This crossmember closes the foot of a camera dolly's hanging frame, 555 mm wide, and carries the turning camera head: 390 N down and a 47 N·m side moment. From its centre, a bearing housing sits on top with four M5 threads at ±31.6 and ±18.3 mm, its 46 mm spindle passing down through the member; cover brackets on top have M5 threads at ±135.5 and ±149.5 mm, a floor sheet below has M3 holes at ±120 and ±22 mm, leads of 19 mm in all rise at 88 mm, and an M5 earth screw sits at the rear at 176 mm. Both ends meet uprights 40 × 60 mm outside with flush faces, over inner plates 55.6 mm across the pair and 35.6 mm wide, with M5 threads 42 and 76 mm from the outer corner and one 23 mm in from both outer faces; the frame's outer corners are cut off at 45°, 35 mm along both faces, and closed by caps; ten are needed a year.

A 40 × 60 × 2 mm box tube in 6061-T6 fits the uprights and the plates, and leaves a channel for leads. It is sawn, mitred at 45° with the tips cut back, and drilled.

The weakest section is at the spindle, where a 48 mm hole through both wide walls gives 1 mm clearance all round. The section modulus there is about 1,580 mm³. The weight bends it with 390 × 515 / 4 = 50 N·m and the side moment adds 23.5, so the stress is about 47 MPa. The alloy yields near 275 MPa.

Housing and brackets are screwed from inside the tube: 5.5 mm holes in the upper wall, and 12 mm driver holes below them. The floor and the earth screw need threads in a 2 mm wall, so their holes are sized and countersunk for rivet nuts. The leads get a 25 mm grommet hole in the upper wall.

CAD program (build123d, mm):

```python
"""Bottom member, drawn upside down: +z points down and +y to the rear."""

import math
from build123d import *

CLEAR = {3: 3.4, 4: 4.5, 5: 5.5, 6: 6.6}
LEAD_IN = 0.5
RIVET_NUTS, RIVET_SINK = {3: (5.1, 3, 7), 5: (7, 4, 10)}, 0.4  # blind rivet nuts as set: hole, neck, length
TUBE_W, TUBE_D, TUBE_WALL, TUBE_R = 40, 60, 2, 2
FRAME_W, FRAME_TOP, FRAME_BOTTOM = 555, 490, -320
CORNER_CUT = 35
CORNER_SCREWS = (42, 76)
MITRE_SCREW = 23
EARTH_SCREW_X = 176
HARNESS_X = 88
HARNESS_HOLE = 25
DRIVER_HOLE = 12
POD_SHAPE, POD_RIM_Z = (182, 286, 300), 467
PAN_SHAPE, PAN_RIM_Z = (174, 152, 330), -323
COVER_WALL = 2
COVER_DRAFT = 4.5
LUG_W = 14
LUG_SCREWS = (19, 33)
TRAY_T = 3
TRAY_TOP = FRAME_TOP + TRAY_T
FLOOR_SCREWS = (240, 44)
HOUSING_Z = FRAME_BOTTOM + TUBE_W
HOUSING_PCD = 73
HOUSING_FEET = (30, 150, 210, 330)
SPINDLE_NECK = 46
Y = Vector(0, 1, 0)
Z = Vector(0, 0, 1)
BOTH = (1, -1)
HANGING = (Align.CENTER, Align.CENTER, Align.MAX)


def facing(point, out):
    """A place whose z axis points out of a face."""
    return Plane(origin=point, z_dir=out).location


def polar(radius, angles, *rest):
    return [(radius * math.cos(math.radians(a)), radius * math.sin(math.radians(a)), *rest) for a in angles]


def grid(spacing, *rest):
    return [(i * spacing[0] / 2, j * spacing[1] / 2, *rest) for i in BOTH for j in BOTH]


def holes(d, depth, out, *mouths):
    with Locations(*[facing(m, out) for m in mouths]):
        Cylinder(d / 2, depth, align=HANGING, mode=Mode.SUBTRACT)


def seats(d, depth, out, *mouths, lead=LEAD_IN):
    """Bores with a lead-in or a countersink."""
    holes(d, depth, out, *mouths)
    with Locations(*[facing(m, out) for m in mouths]):
        Cone(d / 2, d / 2 + lead, lead, align=HANGING, mode=Mode.SUBTRACT)


def span(size, middle=0):
    return middle - size / 2, middle + size / 2


def box_tube(xs, deep, high, wall):
    with BuildSketch(Plane.YZ.offset(xs[0]), mode=Mode.PRIVATE) as section:
        RectangleRounded(deep, high, TUBE_R)
        Rectangle(deep - 2 * wall, high - 2 * wall, mode=Mode.SUBTRACT)
    extrude(section.sketch, xs[1] - xs[0])


def mitre(end):
    """Mitres a tube at the outer corner x = end, cuts the tip back, and drills it for the corner plates."""
    s, top = math.copysign(1, end), TUBE_W / 2
    with BuildSketch(Plane.XZ, mode=Mode.PRIVATE) as offcut:
        Polygon(*[(end - s * u, top - v) for u,
            v in ((CORNER_CUT, 0), (CORNER_CUT / 2, CORNER_CUT / 2), (TUBE_W, TUBE_W), (0, TUBE_W), (0, 0))], align=None)
    extrude(offcut.sketch, TUBE_D, both=True, mode=Mode.SUBTRACT)
    holes(CLEAR[5], TUBE_D, Y, (end - s * MITRE_SCREW, TUBE_D / 2, top - MITRE_SCREW), *[(end - s * u, TUBE_D / 2, 0) for u in CORNER_SCREWS])


def inside_screw_holes(size, face, places):
    """For screws whose heads bear inside the wall at that face (+1 or -1); the driver comes through the other wall."""
    for d, s in ((CLEAR[size], face), (DRIVER_HOLE, -face)):
        holes(d, TUBE_WALL, Z * s, *[(*p, s * TUBE_W / 2) for p in places])


def rivet_holes(out, *mouths, size=3):
    seats(RIVET_NUTS[size][0], TUBE_WALL, out, *mouths, lead=RIVET_SINK)


def lug_face(shape, rim_z, z):
    """How far out a cover lug that stands at height z meets the cover."""
    draft = math.radians(COVER_DRAFT)
    inside = shape[0] - (z - rim_z) * math.tan(draft) - COVER_WALL / math.cos(draft)
    return round(math.sqrt(inside ** 2 - (LUG_W / 2) ** 2), 2)


POD_LUG_X, PAN_LUG_X = lug_face(POD_SHAPE, POD_RIM_Z, TRAY_TOP), lug_face(PAN_SHAPE, PAN_RIM_Z, HOUSING_Z)
POD_BOLTS, PAN_BOLTS = ([s * (face - u) for s in BOTH for u in LUG_SCREWS] for face in (POD_LUG_X, PAN_LUG_X))

with BuildPart() as member:
    box_tube(span(FRAME_W), TUBE_D, TUBE_W, TUBE_WALL)
    for end in span(FRAME_W):
        mitre(end)
    holes(SPINDLE_NECK + 2, TUBE_W, Z, (0, 0, TUBE_W / 2))
    inside_screw_holes(5, -1, [*polar(HOUSING_PCD / 2, HOUSING_FEET), *[(x, 0) for x in PAN_BOLTS]])
    rivet_holes(Z, *grid(FLOOR_SCREWS, TUBE_W / 2))
    rivet_holes(Y, (EARTH_SCREW_X, TUBE_D / 2, 0), size=5)
    holes(HARNESS_HOLE, TUBE_WALL, -Z, (HARNESS_X, 0, -TUBE_W / 2))

result = member.part
```
